A pump in a pool robot blows 235 L/min straight up through a round shroud, and its propeller turns 15 mm below the shroud's rim. This part keeps fingers out, judged by a 12 mm test finger, and guides the water across the gap to the outlet above, while costing little pressure. The shroud has a 70 mm bore and a 2.2 mm wall, with a boss for a 2.9 mm tapping screw 44 mm to each side of the axis, level with the rim; the outlet's skirt, 74 mm inside, starts 8.9 mm above the rim at its lowest point and, as it is tilted, 12.1 mm above it at its highest. It sits in chlorinated water. Make 40,000 a year.

The guard must stop a finger and let the water pass, so I use thin rings on thin spokes. Three rings, 1.2 mm wide, and eight spokes, 1.4 mm wide, leave gaps of at most 7 mm between the rings and an 8.4 mm hole in the middle, all well under 12 mm. About 78 % of the bore stays open.

The plate is 3 mm thick, so the narrow ribs stand on edge against a push from above. Two ears carry the screws at ±44 mm.

A collar around the bore rises to 8 mm above the rim. It ends 0.9 mm below the outlet's tilted skirt at the lowest point and 4.1 mm below it at the highest, and is slim enough to stay inside it, so the jet crosses the gap with little spilling sideways, and the two parts never touch.

Polypropylene stands chlorinated water and is cheap. The part is injection moulded and parted across the plate; nothing on it needs a slide. Upright rings and spokes, 3 mm high, would drag on the mould's cores, so they have 1° of draft and narrow upward, as the collar does. That takes 0.1 mm off their width at the top; the widths and gaps above are those at the underside, where the gaps are narrowest.

CAD program (build123d, mm):

```python
"""Impeller guard."""

from build123d import *

CUT = Mode.SUBTRACT
SIDES = (1, -1)
BIG, SMALL = 3.5, 2.9
CLEAR = {BIG: 3.9, SMALL: 3.3}
PUMP_Y = -32


def both(points):
    """Each (x, ...) and its mirror image."""
    return [(s * p[0], *p[1:]) for p in points for s in SIDES]


def outline(*runs, r=0):
    """A flat face: corners as tuples, smooth runs as lists (three points give an arc); r rounds all corners."""
    edges, last = [], None
    first = Vector(runs[0][0] if isinstance(runs[0], list) else runs[0])
    for run in (*runs, tuple(first)):
        points = [Vector(p) for p in run] if isinstance(run, list) else [Vector(run)]
        if last is not None and (points[0] - last).length > 1e-6:
            edges.append(Edge.make_line(last, points[0]))
        if len(points) > 1:
            edges.append(Edge.make_three_point_arc(*points) if len(points) == 3 else Edge.make_spline(points))
        last = points[-1]
    face = Face(Wire(edges))
    return face.fillet_2d(r, face.vertices()) if r else face


def turned(*profile):
    """A solid of revolution about z, from (r, z) corners and runs."""
    return Solid.revolve(Plane.XZ * outline(*profile), 360, Axis.Z)


def rib(at, width):
    """The corners of a rib's section, this wide at z = 0 and narrower at its top."""
    low = width / 2
    top = low - 0.0175 * GUARD_T  # 1° of draft
    return (at - low, 0), (at + low, 0), (at + top, GUARD_T), (at - top, GUARD_T)


SHROUD_D = 70
DUCT_WALL = 2.2
GUARD_T, GUARD_COLLAR, GUARD_SCREWS = 3, 5, both([(SHROUD_D / 2 + 9, PUMP_Y)])

r = SHROUD_D / 2
with BuildPart() as guard:
    with BuildSketch():
        SlotOverall(2 * r + 28, 11)
        Circle(r + DUCT_WALL)
        Circle(r, mode=CUT)
        with Locations([(x, 0) for x, _ in GUARD_SCREWS]):
            Circle(CLEAR[SMALL] / 2, mode=CUT)
    extrude(amount=GUARD_T)
    # Drafted spokes, from the hub into the rim, and rings; the last ring is the hub
    with PolarLocations(0, 8, 22.5):
        add(Solid.extrude(Plane.YZ.offset(5) * outline(*rib(0, 1.4)), Vector(r - 4, 0, 0)))
    add([turned(*rib(at, width)) for at, width in ((27, 1.2), (19, 1.2), (11, 1.2), (5.1, 1.8))])
    add(turned((r - 0.4, 0), (r + 1.2, 0), (r + 1.1, GUARD_T + GUARD_COLLAR), (r - 0.3, GUARD_T + GUARD_COLLAR)))  # leads the jet into the outlet

result = guard.part
```
